Design the swinging arm that carries one drive wheel of a 3.1 kg robot vacuum and houses its gears. The datum is the pivot axis, with x toward the wheel's axle and z outward from the motor's mounting face. The motor, 24.4 mm across and 30.8 mm long, points inward on the pivot axis and has two M3 threads at y ±8.5 and, round its shaft, a centring boss 6.4 mm across and 1.7 mm high. Gears of 14.2 mm tip radius turn on 2 mm pins at x 17.4 and 34.8 and on the axle at x 52.2, and reach up to z 13.9; a screwed cover holds the pins' outer ends. The cover also carries a 6 mm trunnion on the pivot axis, from z 16 to 20.5, which turns in a fixed hole of 6.3 mm. The axle's bush is 8 mm across and lies from z -2.2 to 5.8. The arm swings 32 degrees in a fixed ring of 28.1 mm bore at z -20 to -22.7. The tyre, 70 mm across, ends at z -0.5. Each wheel carries 15 N and up to 0.8 N m, among dust and hair. 200,000 a year.

The arm has to be gear case, motor mount and bearing at once, so one moulding keeps all the axes in line. Acetal slides well in the ring and is stiff enough to hold the pressed pins and the bush.

The motor sits inside a sleeve on the pivot axis. The cover's trunnion is the arm's outer bearing and keeps it from tilting in the narrow ring; the sleeve's outside is the inner bearing. Draft takes it from 28.2 mm at the arm to about 27.8 mm in the ring, which leaves 0.3 mm of play. It clears the tyre by 3 mm.

The case follows the gears at 17 mm radius with walls of about 1.8 mm, so the teeth have nearly 1 mm of room to them. It is 14.2 mm deep, just over the gears. The pin holes are 1.99 mm for a press fit, and the bush's seat is a long boss that stands 2.2 mm out toward the wheel. Flat seats take the motor screws' heads, and three bosses round the rim, 0.5 mm clear of the teeth, take the cover's screws.

The part in CadQuery (millimetres):

```python
"""Wheel arm."""

import math
import cadquery as cq

WALL = 2
THIN = 1.8
DRAFT = 0.6
TOWER_DRAFT = 0.55
FILLET = WALL / 2
PASS = 3.2
SMALL_BOSS = 4.4
SMALL_PILOT = 1.7
MODULE = 0.6
PINION = 12
GEAR = 46
GEAR_PIN = 2
STAGE = MODULE * (PINION + GEAR) / 2
MOTOR_SCREW = 8.5
ARM_R = 17
ARM_DEEP = 14.2
SLEEVE_D = 28
ARM_SCREWS = [(1.5 * STAGE, 14.7), (1.5 * STAGE, -14.7), (3 * STAGE + ARM_R, 0)]
GEAR_LEVELS = (2.3, 2.6, 6.2, 9.5)


def polar(r, angle, about=(0, 0)):
    return about[0] + r * math.cos(math.radians(angle)), about[1] + r * math.sin(math.radians(angle))


def level(z, up=1):
    """A workplane at the height z that faces up (1) or down (-1)."""
    return cq.Workplane(cq.Plane(origin=(0, 0, z), xDir=(1, 0, 0), normal=(0, 0, up)))


def belt(plane, *circles):
    """The outline of a belt round the circles (centre, radius), taken anticlockwise."""
    ways = [
        math.degrees(math.atan2(b[1] - a[1], b[0] - a[0]) - math.acos((ra - rb) / math.dist(a, b)))
        for (a, ra), (b, rb) in zip(circles, [*circles[1:], circles[0]])
    ]
    outline = plane.moveTo(*polar(circles[0][1], ways[-1], circles[0][0]))
    for k, (centre, r) in enumerate(circles):
        following, r_next = circles[(k + 1) % len(circles)]
        middle = ways[k - 1] + (ways[k] - ways[k - 1]) % 360 / 2
        outline = outline.threePointArc(polar(r, middle, centre), polar(r, ways[k], centre))
        outline = outline.lineTo(*polar(r_next, ways[k], following))
    return outline.close()


def discs(centres, d, start, end, draft=DRAFT):
    """Round studs from the level start, where they are widest, to the level end."""
    up = 1 if end > start else -1
    return (
        level(start, up)
        .pushPoints([(x, up * y) for x, y in centres])
        .circle(d / 2)
        .extrude(abs(end - start), taper=draft)
    )


def bore(d, low, neck, high, at=(0, 0)):
    """A bore that is formed by two pins, which meet at its neck."""
    flare = lambda z: (d / 2 + abs(z - neck) * math.tan(math.radians(TOWER_DRAFT)), z)
    return (
        cq.Workplane("XZ", origin=(*at, 0))
        .polyline([(0, low), flare(low), flare(neck), flare(high), (0, high)])
        .close()
        .revolve(360, (0, 0), (0, 1))
    )


def arm_outline(plane, inset=0):
    return belt(
        plane,
        ((0, MOTOR_SCREW), 5 - inset),
        ((0, 0), 7.5 - inset),
        ((0, -MOTOR_SCREW), 5 - inset),
        ((STAGE, 0), ARM_R - inset),
        ((3 * STAGE, 0), ARM_R - inset),
        ((STAGE, 0), ARM_R - inset),
    )


centre = [(0, 0)]
motor_screws = [(0, MOTOR_SCREW), (0, -MOTOR_SCREW)]
gears, axle = [(STAGE, 0), (2 * STAGE, 0)], [(3 * STAGE, 0)]

inside = (
    arm_outline(level(ARM_DEEP, -1), THIN)
    .extrude(ARM_DEEP - WALL, taper=DRAFT)
    .faces("<Z")
    .edges()
    .fillet(THIN / 2)
)
arm = (
    arm_outline(level(0))
    .extrude(ARM_DEEP, taper=DRAFT)
    .cut(inside)
    .cut(discs(motor_screws, 6, WALL + FILLET, WALL, 0))  # flat seats for the heads of the motor's screws
    .union(discs(ARM_SCREWS, SMALL_BOSS + 0.3, 0, ARM_DEEP))
    .cut(discs(ARM_SCREWS, SMALL_PILOT + 0.1, ARM_DEEP, ARM_DEEP - 8))
    .union(discs(centre, SLEEVE_D, 0, WALL, 0))
    .union(discs(centre, SLEEVE_D + 0.2, 0, -26))
    .cut(discs(centre, 25.1, -26, 0))
    .cut(discs(centre, 6.5, 0, WALL, 0))
    .cut(discs(motor_screws, PASS, 0, WALL, 0))
)
for gear, height in zip(gears, GEAR_LEVELS[1:]):
    tip = height - 0.2
    arm = arm.union(discs([gear], 5 + 0.02 * (tip - WALL), WALL, tip))
    arm = arm.cut(discs([gear], GEAR_PIN - 0.01, tip, 1, 0))  # the cover holds the pin's other end
arm = (
    arm.union(discs(axle, 11.6, WALL, 5.8))
    .union(discs(axle, 11.6, 0, -2.2))
    .cut(bore(7.93, -2.2, WALL, 5.8, *axle))
)

result = arm
```
